- Carries a bolt head's force to the far side of a telescoping leg, without squeezing the near side.
- Datum: the outer leg tube's centre; x along the bolt, head at +x.
- It bears on the inner tube's far wall at x = -32.5, around a 16.5 mm hole.
- It passes through 24.5 mm holes in both near walls. The outermost surface is at x = 40, up to 0.8 mm further out at the tube's limits; the bolt head must never touch it.
- Bolt: M16 x 100, head 24 mm across. Its nut occupies x = -40 to -53 and must be filled with thread.
- Force: 37 kN. The sleeve is drawn and refitted at every height change.
- 6,000 a year.

Length is the size that matters. At 75 mm the sleeve ends at x = 42.5, so the head stands 2.5 mm off the tube and still clears it at the tube's limits. The bolt's tip then reaches x = -57.5, past the end of the nut.

Precision tube, 24 x 3.5 mm, matches the bolt head and slides through the 24.5 mm holes. Its 17 mm bore clears the bolt, and its end lands wholly on metal around the 16.5 mm hole. The section is 225 mm², so 37 kN gives about 165 MPa, under half the yield of S355.

Stock tube only has to be sawn square and tumbled to remove burrs. Blackening adds almost no thickness, which suits a clearance of 0.25 mm a side.

The part in CadQuery (millimetres):

```python
"""Clamp sleeve. Its z is the leg's x: z = 0 bears on the inner tube's far wall, at x = -32.5, and the bolt's head is at +z."""

import cadquery as cq

SLEEVE_D, SLEEVE_WALL, SLEEVE_L = 24, 3.5, 75  # it keeps the bolt's head off the outer tube

result = (
    cq.Workplane("XY")
    .circle(SLEEVE_D / 2)
    .circle(SLEEVE_D / 2 - SLEEVE_WALL)
    .extrude(SLEEVE_L)
)
```
